- Holds objective, tube lens and camera in line in a microscope, and keeps stray light out. 200 a year, dry rooms.
- Datum: the objective's shoulder, z up.
- Objective: RMS thread 20.32 mm x 36 per inch, 4.5 mm long, flange 22 mm. Its image would lie 150 mm below the shoulder.
- Tube lens: 12.7 mm across, 3.5 mm thick, f = 50 mm, glued.
- Camera board: 25 x 24 mm, two M2 screws 21 mm apart, sensor about 1.5 mm above the board, in a housing 8.5 mm square and 3 mm high. A plug beside it, 9 mm wide and 1.5 mm high, reaches 12.5 mm from the centre. Its rows stand at 45° to the clamping direction.
- Focus carriage: a 90° V, apex 21 mm from the axis, running from z = −31 to 14. An M3 x 10 screw clamps at z = 0, its washer bearing 23 mm out. The carriage has the slot for coarse focus.
- From z = −31 to −29 it stands in a 38 mm hole, which it enters from below. Toward the carriage the hole opens into a slot 20 mm wide.

The lens position sets the length. With its middle 10.25 mm below the shoulder, the image falls 1/(1/50 + 1/140) = 37 mm further down, so the camera's seat is at −48.6 mm and the sensor stands 1.5 mm above it.

I print the tube in black PLA, camera end down. The lens then rests on a ledge that faces up, in a 13 mm seat, and the bore changes width in cones that need no support. The upper bore is printed at the thread's core size, 19.6 mm, and tapped.

A wedge with 45° flanks runs the whole length and bears in the V over 35 mm. Its nose is flat, 18 mm from the axis, so that only the flanks touch. The clamp nut drops into a slot from above.

The outside is 28 mm, which leaves 5 mm round the tube in the hole, and 3.6 mm beside the wedge. The camera's seat is turned 45°, with a gabled pocket for the plug and holes for two M2 inserts.

CAD program (OpenSCAD, mm):

```openscad
// Optics tube. Holds objective, glued tube lens and camera in line; its wedge is drawn into the carriage's V.

$fn = 96;
eps = 0.01;

M3_CLEAR = 3.4;
NUT_AF = 5.5;
NUT_H = 2.4;
RMS_D = 20.32;
RMS_PITCH = 25.4 / 36;
RMS_DEPTH = 6.5;
TUBE_D = 28;
WEDGE_Y = 18;
CLAMP_NUT_Y = 13.4;
TUBE_L = 48.6;
LENS_D = 12.7;
LENS_T = 3.5;
LENS_Z = -12;
CAMERA_SCREWS = [[-10.5, 0], [10.5, 0]];
CAMERA_SEAT = [[14, -11], [14, 16]];
CAMERA_PLUG = [9, 12.5, 1.5];  // the sensor's plug: width, reach, height
CAMERA_TURN = -45;  // on the tube, so that the pixel rows follow the stage

seat = (LENS_D + 0.3) / 2;
core = (RMS_D - RMS_PITCH) / 2;  // printed at the RMS core size, then tapped
width = CAMERA_PLUG[0];
reach = CAMERA_PLUG[1];
height = CAMERA_PLUG[2];
half = width / 2 + 1;
eaves = -TUBE_L + height + 0.5;

// A whole outline from its right half.
function mirrored(points) = concat(
    points,
    [for (i = [len(points) - 1 : -1 : 0]) [-points[i][0], points[i][1]]]
);

module camera_turned() {
    rotate(CAMERA_TURN) children();
}

module tube() {
    translate([0, 0, -TUBE_L]) cylinder(d = TUBE_D, h = TUBE_L);
}

module camera_seat() {
    translate([0, 0, -TUBE_L])
        linear_extrude(4)
            offset(r = 2) offset(delta = -2)
                polygon(mirrored(CAMERA_SEAT));
}

module wedge() {
    translate([0, 0, -TUBE_L])
        linear_extrude(TUBE_L)
            polygon(mirrored([[8, 11.4], [8, WEDGE_Y - 5], [3, WEDGE_Y]]));
}

module wedge_top() {
    translate([0, 0, -eps])
        linear_extrude(4.4 + eps)
            polygon(mirrored([[8, 11.8], [8, WEDGE_Y - 5], [3, WEDGE_Y]]));
}

module bore() {
    rotate_extrude()
        polygon([
            [0, eps], [0, -TUBE_L - eps], [6.5, -TUBE_L - eps], [6.5, -TUBE_L],
            [seat - 1.2, LENS_Z], [seat, LENS_Z], [seat, LENS_Z + LENS_T],
            [core, -RMS_DEPTH], [core, eps]
        ]);
}

module nut_trap() {
    translate([-(NUT_AF + 0.2) / 2, CLAMP_NUT_Y - 0.2, -3.4])
        cube([NUT_AF + 0.2, NUT_H + 0.2, 3.4 + 4.4 + eps]);
}

module clamp_hole() {
    translate([0, WEDGE_Y - 2.8, 0])
        rotate([90, 0, 0])
            cylinder(d = M3_CLEAR, h = 6, center = true);
}

// for the camera's inserts, and its sensor's tail and plug
module inserts() {
    for (p = CAMERA_SCREWS)
        translate([p[0], p[1], -TUBE_L - eps])
            cylinder(d = 3, h = 6 + eps);
}

module gable() {
    translate([0, reach + 1, 0])
        rotate([90, 0, 0])
            linear_extrude(reach + 1)
                polygon([
                    [-half, -TUBE_L - eps], [half, -TUBE_L - eps],
                    [half, eaves], [0, eaves + half], [-half, eaves]
                ]);
}

module hip() {
    rotate([90, 0, 90])
        linear_extrude(2 * width, center = true)
            polygon([
                [0, -TUBE_L - eps], [reach + 1, -TUBE_L - eps], [reach + 1, eaves],
                [reach + 1 - half, eaves + half], [0, eaves + half]
            ]);
}

module pocket() {
    intersection() {
        gable();
        hip();
    }
}

difference() {
    union() {
        tube();
        camera_turned() camera_seat();
        wedge();
        wedge_top();
    }
    bore();
    nut_trap();
    clamp_hole();
    camera_turned() inserts();
    camera_turned() pocket();
}
```
